- Lower deck of a racing quadcopter: it clamps four arms from above and carries the boards. Datum: frame middle, x forward, y left.
- Outer arm screws, M3 with 5.7 mm heads, go down through it at (23, ±23) and (−27, ±25.5). Each pulls up to 220 N in a crash.
- Inner arm screws, M3, come up from below at (±15.25, ±15.25) and end here, with up to 190 N. Boards leave no room for nuts.
- Standoffs, 5 mm across, stand at (32.5, ±15) and (−30, ±10), held by M3 screws from below.
- Boards: M3 on 30.5 and 20 mm squares, M2 on 25.5 mm.
- A camera housing hangs past the front edge, from x = 36.5.
- Leads must pass behind the boards. A chafed lead mustn't short through the plate.
- 150 a year, for outdoor use.

The plate must insulate and hold threads, so it is routed from 2 mm phenolic laminate and then tapped. Two millimetres give an M3 screw four turns. I estimate that they strip near 650 N, against 190 N from a crash; the screws still need a light hand, about 0.2 N m.

Ears of 4.75 mm radius surround the outer screws and leave 1.9 mm of rim round their heads. Between the ears the plate draws in to 36 mm. The front edge stops at x = 36.3, just short of the camera housing.

The 30.5 and 20 mm squares are tapped M3, so a stack's screws lock in the plate and stand as studs. The 25.5 mm square is tapped M2. Four windows lighten the middle and leave a diagonal cross with 4.2 mm bars. A 6.2 × 17 mm window behind them passes the leads, with two 2.5 mm tie holes behind it.

The part in CadQuery (millimetres):

```python
"""Mounting plate."""

from math import acos, atan2, cos, degrees, hypot, radians, sin
import cadquery as cq

PLATE_T = 2
M3 = 3
M3_CLEAR = 3.2
M2 = 2
STACK_LARGE, STACK_AIO, STACK_SMALL = 30.5, 25.5, 20  # standard squares of flight controller stacks
FRONT_POST, REAR_POST = (32.5, 15), (-30, 10)
FRONT_SCREW, REAR_SCREW = (23, 23), (-27, 25.5)
WAIST_R = 3
WAIST_Y = 18
WAIST_X = (-9, 10)
EAR_R = 4.75
POST_EAR_R = 3.8
NOSE_X = FRONT_POST[0] + POST_EAR_R  # straight front edge under the camera housing
NECK_X, NECK_R = 28.3, 2
HIP_X, HIP_R, TAIL_X = -31.5, 10, -35.5
MOUNT_FIELD, MOUNT_BAR, MOUNT_WINDOW_R = (20.6, 20.6), 4.2, 1.1
LEAD_WINDOW_X, LEAD_WINDOW, LEAD_WINDOW_R = -25.5, (6.2, 17), 2.5
TIE_HOLE, TIE_HOLE_D = (-32, 4.3), 2.5
TOP_HALF_W = FRONT_POST[1] + POST_EAR_R


def both(*points):
    """Each point, and its twin on the right side."""
    return [(x, side * y) for x, y in points for side in (1, -1)]


def polar(start, length, angle):
    return (start[0] + length * cos(radians(angle)), start[1] + length * sin(radians(angle)))


def cross_windows(field, bar, radius):
    """Four triangular windows that leave a diagonal cross in a rectangular field."""
    slant = degrees(atan2(field[1], field[0]))
    windows = cq.Workplane("XY").rect(*field).extrude(PLATE_T)
    for way in (1, -1):
        windows = windows.cut(
            cq.Workplane("XY")
            .rect(2 * hypot(*field), bar)
            .extrude(PLATE_T)
            .rotate((0, 0, 0), (0, 0, 1), way * slant)
        )
    return windows.edges("|Z").fillet(radius)


def clamp_plate(front, rear):
    """A plate with an ear at each outer arm screw and a waist between; front and rear are the left half's other corners (x, y, radius)."""
    def tangent(centre, point, way):
        reach = hypot(point[0] - centre[0], point[1] - centre[1])
        return polar(centre, EAR_R, degrees(atan2(point[1] - centre[1], point[0] - centre[0]) + way * acos(EAR_R / reach)))

    waist = [(WAIST_X[1], WAIST_Y, WAIST_R), (WAIST_X[0], WAIST_Y, WAIST_R)]
    half = cq.Workplane("XY").moveTo(front[0][0], 0)
    for x, y, _ in front:
        half = half.lineTo(x, y)
    half = (
        half.lineTo(*tangent(FRONT_SCREW, front[-1], 1))
        .tangentArcPoint(tangent(FRONT_SCREW, waist[0], -1), relative=False)
        .lineTo(*waist[0][:2])
        .lineTo(*waist[1][:2])
        .lineTo(*tangent(REAR_SCREW, waist[1], 1))
        .tangentArcPoint(tangent(REAR_SCREW, rear[0], -1), relative=False)
    )
    for x, y, _ in rear:
        half = half.lineTo(x, y)
    half = half.lineTo(rear[-1][0], 0).close().extrude(PLATE_T)

    for x, y, radius in front + waist + rear:
        corner = cq.selectors.NearestToPointSelector((x, y, PLATE_T / 2))
        half = half.edges(corner).fillet(radius)
    return half.mirror("XZ", union=True)


front = [(NOSE_X, TOP_HALF_W, POST_EAR_R), (NECK_X, TOP_HALF_W, NECK_R)]
rear = [(HIP_X, WAIST_Y, HIP_R), (TAIL_X, REAR_POST[1], HIP_R)]

lead_window = (
    cq.Workplane("XY")
    .center(LEAD_WINDOW_X, 0)
    .rect(*LEAD_WINDOW)
    .extrude(PLATE_T)
    .edges("|Z")
    .fillet(LEAD_WINDOW_R)
)

result = (
    clamp_plate(front, rear)
    .cut(cross_windows(MOUNT_FIELD, MOUNT_BAR, MOUNT_WINDOW_R))
    .cut(lead_window)
    .faces(">Z")
    .workplane(origin=(0, 0, PLATE_T))
    .pushPoints(both(FRONT_SCREW, REAR_SCREW, FRONT_POST, REAR_POST))
    .hole(M3_CLEAR)
    # tapped: a stack's screws lock in the plate and stand as studs
    .rarray(STACK_LARGE, STACK_LARGE, 2, 2)
    .hole(M3)
    .rarray(STACK_SMALL, STACK_SMALL, 2, 2)
    .hole(M3)
    .rarray(STACK_AIO, STACK_AIO, 2, 2)
    .hole(M2)
    .pushPoints(both(TIE_HOLE))
    .hole(TIE_HOLE_D)
)
```
